- Deck for a drone's relay radios, removable as a unit. About 0.4 kg, 90 N in a hard landing.
- Datum: drone centre, x right, y to the nose.
- Rests on M3 spacers at (±18, 86) and (±18, -66).
- Control transmitter, 30 x 42 mm at (0, 54): M3 at (±11, 37) and (±11, 71). Its base must shed 5 W.
- Housing over it, x -32 to 26, y 29 to 79, then x -32 to 10 up to y = 107; screws at (±20, 33.5) and (±20, 73.5).
- Power board: M3 at (±18, -1) and (±18, -43).
- Bridge feet, 8 x 14 mm: screws at (±32, 14.5) and (±32, 21.5).
- Band filter, 7 x 42 mm, taped on at (-31, -46).
- Video amplifier, 22 x 12 mm, taped on at (13, 22).
- The 22 V supply leads and a thin coax come up through the deck near (-13, 16).
- A 14 mm round filter lies on the centre line behind y = -46 and rises 4 mm above the spacers' tops.
- Dew; 300 a year.

The tray has to carry the radios and cool one of them, which rules out a plastic deck. It is 3 mm 6061-T6, routed and black anodised. Its underside is about 0.0094 m². At an assumed 25 W/m²K in the rotors' airflow, 5 W warms it by about 21 K, still to be measured.

The outline follows what stands on it. The nose extends to y = 107 only under the housing. Wings reach x = ±39 for the bridge feet, and a ledge on the left reaches -34.5 for the band filter. At the rear a 20 mm notch from y = -40 lets the round filter rise through the deck with 3 mm at each side; without it the tray couldn't sit on its spacers.

All twenty screw holes are 3.4 mm, so one size suits both M3 and the 2.9 mm screws. Two windows take out weight. The front one, 16 mm square, also lets the supply leads and the coax through, and lies left of the centre line to leave room for the amplifier. Sharp edges there could chafe the leads through to a short as the deck shakes, so they have a 0.5 mm chamfer on both faces. The designer of the leads is asked for a heat-shrink sleeve over the pair, 30 mm long and centred on the deck; the window has room for it.

The part in FreeCAD (millimetres):

```python
"""Relay tray."""

import FreeCAD as App
import Part
from FreeCAD import Vector

M3_CLEAR = 3.4
CORNERS = {"front left": (-1, 1), "front right": (1, 1), "rear right": (1, -1), "rear left": (-1, -1)}
PLATE_T = 3
NOSE_Y = 93
NOSE_POSTS, REAR_POSTS = ([(-x, y), (x, y)] for x, y in ((18, 86), (18, -66)))
WINDOW_R = 4
TRAY_W, TRAY_TAIL_Y, TRAY_FORK, TRAY_WING = 54, -72, (20, -40), (78, 7, 29)
TRAY_WINDOWS = [(-13, 17, 16, 16), (0, -18, 24, 22)]
LEAD_CHAMFER = 0.5  # on the front window, where the supply leads pass
TRAY_SCREWS = NOSE_POSTS + REAR_POSTS
HOUSING = [(-32, 29), (26, 29), (26, 79), (10, 79), (10, 107), (-32, 107)]
HOUSING_R = 3
TX_Y = 54
TX_SCREWS = [(sx * 11, TX_Y + sy * 17) for sx, sy in CORNERS.values()]
SINK_Y = 53.5
SINK_HOLES = [(sx * 20, sy * 20) for sx, sy in CORNERS.values()]
SINK_SCREWS = [(x, SINK_Y + y) for x, y in SINK_HOLES]
POWER_Y = -22
POWER_HOLES = [(sx * 18, sy * 21) for sx, sy in CORNERS.values()]
POWER_SCREWS = [(x, POWER_Y + y) for x, y in POWER_HOLES]
BAND_FILTER, BAND_FILTER_AT = (7, 42, 6), (-31, -46)
BRIDGE_Y = 18
BRIDGE_FOOT_X = 32
BRIDGE_SCREWS = [(sx * BRIDGE_FOOT_X, BRIDGE_Y + dy) for sx in (-1, 1) for dy in (-3.5, 3.5)]


def round_corners(plate, r):
    """Fillet the upright edges of a plate."""
    return plate.makeFillet(r, [e for e in plate.Edges if abs(e.CenterOfMass.z - PLATE_T / 2) < 0.01])


def windows(listed):
    return [round_corners(Part.makeBox(w, l, PLATE_T, Vector(x - w / 2, y - l / 2, 0)), WINDOW_R)
            for x, y, w, l in listed]


def holes(places, d):
    return [Part.makeCylinder(d / 2, PLATE_T, Vector(x, y, 0)) for x, y in places]


wing, wing_from, wing_to = TRAY_WING[0] / 2, *TRAY_WING[1:]
half, fork, ledge = TRAY_W / 2, TRAY_FORK[0] / 2, BAND_FILTER_AT[0] - BAND_FILTER[0] / 2
left, step, nose = HOUSING[0][0], HOUSING[3][0], HOUSING[4][1]
plan = [(fork, TRAY_FORK[1]), (fork, TRAY_TAIL_Y), (half, TRAY_TAIL_Y), (half, wing_from), (wing, wing_from), (wing, wing_to), (half, wing_to),
        (half, NOSE_Y), (step, NOSE_Y), (step, nose), (left, nose), (left, wing_to), (-wing, wing_to), (-wing, wing_from - 12), (ledge, wing_from - 22),
        (ledge, TRAY_TAIL_Y), (-fork, TRAY_TAIL_Y), (-fork, TRAY_FORK[1])]
outline = Part.makePolygon([Vector(x, y, 0) for x, y in plan + plan[:1]])
tray = round_corners(Part.Face(outline).extrude(Vector(0, 0, PLATE_T)), HOUSING_R)
tray = tray.cut(windows(TRAY_WINDOWS)
                + holes(TRAY_SCREWS + POWER_SCREWS + TX_SCREWS + SINK_SCREWS + BRIDGE_SCREWS, M3_CLEAR))

x, y, w, l = TRAY_WINDOWS[0]
tray = tray.makeChamfer(LEAD_CHAMFER, [e for e in tray.Edges
                                       if abs(e.CenterOfMass.x - x) < w / 2 + 0.1 and abs(e.CenterOfMass.y - y) < l / 2 + 0.1
                                       and abs(e.CenterOfMass.z - PLATE_T / 2) > 1])  # both faces

result = tray
Part.show(result)
```
